This ring ends the pressure tube of an underwater vehicle and gives the front bulkhead a seal face. Datum: the face the bulkhead's flange bears on, z into the tube.
- Tube: phenolic laminate, 155 outside, end at z = 16, seat 145 bore and 24.2 deep with a 0.5 chamfer at its mouth, then 144 bore. Epoxy bond.
- Bulkhead: spigot 137.8 with two O-rings at z = 18 to 22.8 and 26 to 30.8, for a 138 bore; 139.2 from z = 0 to 14. The rings stand at 139.2 before squeeze.
- Six M5 countersunk screws at z = 8, at 30, 90, 135, 225, 270 and 330 degrees from the top.
- Two M4 screws for an outside saddle at z = 8, 57 degrees each side of the top.
- A 2 x 8 pin at the bottom, radius 75, clocks it to the tube, half in each.
- Chassis discs of 137.6 with 1.5 chamfers slide through both ways.
- End load 15 kN at 8 bar, proof 12 bar; salt water.
- 10 a year.

The end load should go into the tube through a shoulder and leave the glue only to seal and hold. The 16 mm lip is as wide as the tube and bears on its end over about 2,130 mm², so 15 kN gives 7 MPa, and 11 MPa at proof.

I turn it from 6061-T6 and hard-anodise it, since the bore is a seal face in salt water. The barrel is 144.8 across, which leaves 0.1 mm a side for epoxy over 24 mm.

The 138 bore runs from z = 16.5 to 34 and so covers both O-rings. Ahead of it the bore opens to 139.4, so the unsqueezed rings pass the screw holes without touching their edges; a 2 mm ramp then squeezes them. At the inner end a 6 mm ramp lifts the chassis discs back into the bore. It stops at a 1 mm land, which the discs' chamfers ride over.

CAD program (CadQuery, mm):

```python
"""Bow sleeve."""

import math

import cadquery as cq

HULL_R = 77.5
TUBE_R = 72.5
SEAL_R = 69
LAND_R = 69.7  # wider where the screws are, so that no O-ring touches a hole's edge
BOND = 0.1
EDGE = 0.5  # lead-in chamfer
RAMP = 2
END_LIP = 16
END_SLEEVE = 40
CHASSIS_RAMP = 6
RAMP_LAND = 1
END_ROW, END_ANGLES = 8, (30, 90, 135, 225, 270, 330)  # uneven, so that the bulkhead fits one way up only
DOWEL_D, DOWEL, DOWEL_R = 2, 8, 75  # it clocks an end sleeve in its tube
SUNK_R = HULL_R - 0.3  # top of a countersunk head
CLEAR = {3: 3.4, 4: 4.5, 5: 5.5, 6: 6.6, 10: 10.5, 16: 16.5}
SUNK_HEAD = {4: 8.96, 5: 11.2}
END_SPIGOT = 36
LAND_END = 22
SADDLE_ANGLE = 57


def outward(z, angle, radius):
    """A workplane on the mantle whose normal points outward."""
    x, y = math.sin(math.radians(angle)), math.cos(math.radians(angle))
    return cq.Workplane(cq.Plane(origin=(radius * x, radius * y, z), xDir=(0, 0, 1), normal=(x, y, 0)))


def countersink(body, z, angle, d, depth):
    """A hole for an ISO 10642 screw whose head ends at SUNK_R."""
    # the countersink starts 1 mm further out, to clear the mantle
    return body.copyWorkplane(outward(z, angle, SUNK_R + 1)).cskHole(CLEAR[d], SUNK_HEAD[d] + 2, 90, depth + 1)


def seal_bore_start(spigot):
    return spigot - LAND_END + EDGE + RAMP


def sleeve_body(lip, length, spigot):
    """A sleeve is bonded into a tube's end; its lip bears on the tube's end, and its bore is the seal face."""
    tail, seal = TUBE_R - BOND, seal_bore_start(spigot)
    return (
        cq.Workplane("XZ")
        .polyline([(LAND_R + EDGE, 0), (HULL_R, 0), (HULL_R, lip), (tail, lip), (tail, length), (tail - RAMP_LAND, length),
                   (SEAL_R, length - CHASSIS_RAMP), (SEAL_R, seal), (LAND_R, seal - RAMP), (LAND_R, EDGE)])
        .close()
        .revolve(360, (0, 0, 0), (0, 1, 0))
    )


saddle = True

sleeve = sleeve_body(END_LIP, END_SLEEVE, END_SPIGOT)
for a in END_ANGLES:
    sleeve = countersink(sleeve, END_ROW, a, 5, 10)
sleeve = sleeve.copyWorkplane(cq.Workplane("XY", origin=(0, -DOWEL_R, END_LIP))).hole(DOWEL_D, DOWEL / 2)
if saddle:
    for a in (SADDLE_ANGLE, -SADDLE_ANGLE):
        sleeve = sleeve.copyWorkplane(outward(END_ROW, a, HULL_R)).hole(4, 10)

result = sleeve
```
